A camera turret under a helicopter turns by a motor that carries its own pinion round a fixed gear, and that fixed gear is the task: 20 a year, unlubricated, running free up to 70 °C in the sun. The pinion is brass, module 1 with 20 teeth, thinned by 0.04 mm, and runs 60 mm from the pan axis in an aluminium plate; the gear hangs on a housing with a 29.96 mm pilot and four M3 threads on a radius of 18.5 mm. It also carries a 3.06 mm stop pin at a radius of 40 mm, in the direction midway between two of those threads, standing 6 mm proud, and must take 2 N m at the teeth or at that pin.

Sixty millimetres and 20 teeth call for 100 teeth, 5 to 1. Acetal runs dry against brass and is easily hobbed. At 2 N m the teeth carry 40 N; 6 mm of width keeps that near 15 MPa.

Heat decides the tooth thickness. At 75 °C the gear has grown about 0.3 mm in radius and the aluminium plate only 0.08 mm, which eats some 0.17 mm of backlash. I thin each tooth by 0.14 mm, so with the pinion's 0.04 mm there is 0.18 mm when cold. The camera feels that as slight play, the price of never jamming.

A 30 mm bore centres the gear on its housing, and four 3.4 mm holes take the screws. The stop pin is pressed into a 3 mm hole through the full 6 mm. Six 18 mm holes save weight and leave 4.7 mm under the tooth roots.

CAD program (FreeCAD, mm):

```python
"""Pan gear."""

import math
import FreeCAD as App
import Part
from FreeCAD import Vector

CLEAR = {2: 2.2, 2.5: 2.9, 3: 3.4, 4: 4.5, 5: 5.5}  # clearance holes
MODULE = 1
BACKLASH = 0.04
PAN_TEETH = (100, 20)
PAN_GEAR_W = 6
PAN_SCREWS = 18.5
PAN_PILOT = 30
STOP_X = 40
PAN_BACKLASH = 0.14  # off each tooth of the acetal pan gear, which runs free up to 75 C


def polar(radius, angle):
    return Vector(radius * math.cos(math.radians(angle)), radius * math.sin(math.radians(angle)), 0)


def holes(d, *points):
    return [Part.makeCylinder(d / 2, PAN_GEAR_W + 2, p - Vector(0, 0, 1)) for p in points]


def gear_face(teeth, backlash=BACKLASH):
    """Involute teeth of 20 degrees; the first tooth lies on x."""
    pitch = MODULE * teeth / 2
    base, root, tip = pitch * math.cos(math.radians(20)), pitch - 1.25 * MODULE, pitch + MODULE
    involute = lambda r: math.tan(math.acos(base / r)) - math.acos(base / r)
    half = lambda r: math.degrees((math.pi * MODULE / 2 - backlash) / (2 * pitch) + involute(pitch) - involute(max(r, base)))
    start, edges = max(root, base), []
    for k in range(teeth):
        a = 360 * k / teeth
        up, down = [[polar(r, a + s * half(r)) for r in (start, (start + tip) / 2, tip)] for s in (-1, 1)]
        first, last, following = polar(root, a - half(root)), polar(root, a + half(root)), polar(root, a + 360 / teeth - half(root))
        if start > root:
            edges.append(Part.LineSegment(first, up[0]).toShape())
        edges += [Part.Arc(*up).toShape(), Part.LineSegment(up[2], down[2]).toShape(), Part.Arc(*down[::-1]).toShape()]
        if start > root:
            edges.append(Part.LineSegment(down[0], last).toShape())
        edges.append(Part.LineSegment(last, following).toShape())
    return Part.Face(Part.Wire(edges))


gear = gear_face(PAN_TEETH[0], PAN_BACKLASH).extrude(Vector(0, 0, PAN_GEAR_W))
cutters = holes(PAN_PILOT, Vector(0, 0, 0))
cutters += holes(CLEAR[3], *[polar(PAN_SCREWS, a) for a in range(45, 360, 90)])
cutters += holes(3, Vector(STOP_X, 0, 0))
cutters += holes(18, *[polar(35, a) for a in range(30, 360, 60)])

result = gear.cut(cutters)
Part.show(result)
```
